Keep dropped screws and leaning hands off the linear drive of a bench machine, 200 machines a year. Heights are from the deck: two end blocks, 164 mm wide and 18.5 mm high, have outer faces 562 mm apart with M5 threads at ±45 mm, 10 mm up; a bar 30 mm wide along the middle has its top at 20 mm and can bear a 100 N hand. A moving plate sticks out at both sides between 2 and 10 mm, then rises at ±86 mm to a table whose underside is at 32 mm, and nothing may touch it anywhere along the stroke.

The moving plate leaves through the sides, so the cover can close the top and ends fully but the sides only partly. I fold it from 1 mm stainless 304: bare steel has no paint for screws and sleeves to wear away, and it is polished after folding.

It is 170 mm wide, which leaves 1 mm to the risers each side, and 21 mm high, so its inside rests on the bar at 20 mm. The side lips are 9.5 mm deep and end 1.5 mm above the moving plate. Near these edges, beyond the bar, a 100 N hand can still press the sheet onto the plate. The slit below them stays open 11.5 mm, because the plate passes there, so the cover alone keeps off only what comes from above. A finger can get in to the moving plate, where ISO 13857 wants 100 mm behind a slit this wide. No shape of this cover cures that, so I put the choice between an interlocked guard and a light curtain to the lead engineer. Before the machine runs, it needs one of them, which stops the table before a hand reaches the cover; this also keeps a hand from pressing the sheet onto a moving plate. Dropped M3 screws, 5.6 mm across the head, can roll in too, even those that first land on the cover and roll off its side. I therefore ask the deck's designer for an angle of 1 mm sheet, as long as the cover, glued to the deck right under each lip, its upright 6 mm high and its foot outward, 10 mm wide, which passes 1 mm below the moving plate. Of the moving plate's designer I ask a groove in its underside over each upright, 3 mm wide and 5 mm deep, which clears it by 1 mm at the top and both sides. Until the machine has both, these screws can still roll in. The 3 mm of plate left above a groove, 112 mm long, sees only 11 MPa when the riser beside it bears 200 N, 9 mm from the groove's far edge. Screws left lying outside the uprights still meet the plate, so they must be brushed off the deck before the next run.

The end flaps fit over the end blocks and stop 0.5 mm above the deck, each held by two M5 button screws. Side and end flanges stop short of the corners so that the bends do not meet. At 564 mm it is too long for the tumbler, so the cut edges are brushed by hand.

The part in build123d (millimetres):

```python
"""Y cover."""

from build123d import *

FRONT = (0, -1, 0)
CUT = Mode.SUBTRACT
THIN = 1
EDGE_BREAK = 0.2  # sheets too large for the tumbler have their cut edges brushed
CLEARANCE = {3: 3.4, 4: 4.5, 5: 5.5, 6: 6.6, 8: 9, 10: 11}  # ISO 273 medium
DECK_Z = 170


def facing(point, way):
    return Location(Plane(point, z_dir=way))


def both(half):
    return (-half, half)


Y_COVER_W, Y_COVER_Y, Y_COVER_H, Y_COVER_LIP = 170, (28, 592), 21, 9.5
END_BLOCK = (164, 12, 18.5)
AT_Y_COVER = Pos(0, sum(Y_COVER_Y) / 2, DECK_Z)
Y_COVER_L = Y_COVER_Y[1] - Y_COVER_Y[0]
AT_END_BLOCKS = [AT_Y_COVER * Rot(0, 0, turn) * Pos(0, THIN + (END_BLOCK[1] - Y_COVER_L) / 2, 0) for turn in (0, 180)]


class Screws:
    """A pattern of like screws: where their heads bear, which way they come out, and how much they clamp."""

    STANDARDS = {"Cap": "ISO4762", "Button": "ISO7380", "Panel": "ISO7380", "Set": "ISO4026", "Hexagon": "ISO4017"}
    patterns = []

    def __init__(self, kind, d, length, grip, heads, out, places, body="frame"):
        self.kind, self.d, self.length, self.grip, self.body = kind, d, length, grip, body
        self.piece, self.standard = f"{kind} screw M{d}x{length}", f"{self.STANDARDS[kind]} M{d}x{length}"
        self.seats = [at * facing(head, out) for at in (places if isinstance(places, list) else [places]) for head in heads]
        before = sum(len(s.seats) for s in self.patterns if s.piece == self.piece)
        self.names = [f"{self.piece}-{before + k + 1}" for k in range(len(self.seats))]
        self.patterns.append(self)

    def nuts(self, sheet):
        """Places of clinch nuts behind the sheet that the screws go into."""
        return [seat * Pos(0, 0, -self.grip - sheet) * Rot(180, 0, 0) for seat in self.seats]


Y_COVER_SCREWS = Screws("Button", 5, 10, THIN, [(x, -END_BLOCK[1] / 2 - THIN, 10) for x in both(45)], FRONT, AT_END_BLOCKS)


def rounds(places, d, span, mode=Mode.ADD):
    """A cylinder along the z of each place, between two heights."""
    with Locations(*[at * Pos(0, 0, sum(span) / 2) for at in places]):
        Cylinder(d / 2, abs(span[1] - span[0]), mode=mode)


def fold(plane, outside, t, length):
    """Sheet folded square along the points of its outer face, the length centred on the plane."""
    points = [Vector(p) for p in outside]
    ways = [(b - a).normalized() for a, b in zip(points, points[1:])]
    normals = [ways[0].cross(ways[1]).cross(way) * t for way in ways]
    inside = [p + a + b for p, a, b in zip(points, [Vector(), *normals], [*normals, Vector()])]
    with BuildSketch(plane) as section:
        Polygon(*points, *inside[::-1], align=None)
        for knees, radius in ((points[1:-1], 2 * t), (inside[1:-1], t)):
            fillet([v for v in section.vertices() if any((Vector(v) - k).length < 1e-6 for k in knees)], radius)
    extrude(section.sketch, amount=length / 2, both=True)


def break_edges(sheet, t, size):
    """Chamfers the outline, slots and windows of a sheet on both its faces; size 0 leaves it as cut."""
    if size:
        skins = [face for face in sheet.faces() if 2 * face.area > t * sum(edge.length for edge in face.edges())]
        rims = [edge for face in skins for loop in face.wires() if len(loop.edges()) > 1 for edge in loop.edges()]
        chamfer([edge for edge in rims if rims.count(edge) == 1], size)


def own(places, at):
    """Places in the machine, as seen from a piece's origin."""
    return [at.inverse() * place for place in places]


def clear(at, *patterns):
    for screws in patterns:
        rounds(own(screws.seats, at), CLEARANCE[screws.d], (-screws.grip, 0), CUT)


edge_break = EDGE_BREAK

x, y, top = Y_COVER_W / 2, Y_COVER_L / 2, Y_COVER_H
with BuildPart() as cover:
    fold(Plane.YZ, [(-y, 0.5), (-y, top), (y, top), (y, 0.5)], THIN, Y_COVER_W - 5 * THIN)
    fold(Plane.XZ, [(-x, top - Y_COVER_LIP), (-x, top), (x, top), (x, top - Y_COVER_LIP)], THIN, Y_COVER_L - 5 * THIN)
    clear(AT_Y_COVER, Y_COVER_SCREWS)
    break_edges(cover, THIN, edge_break)

result = cover.part
```
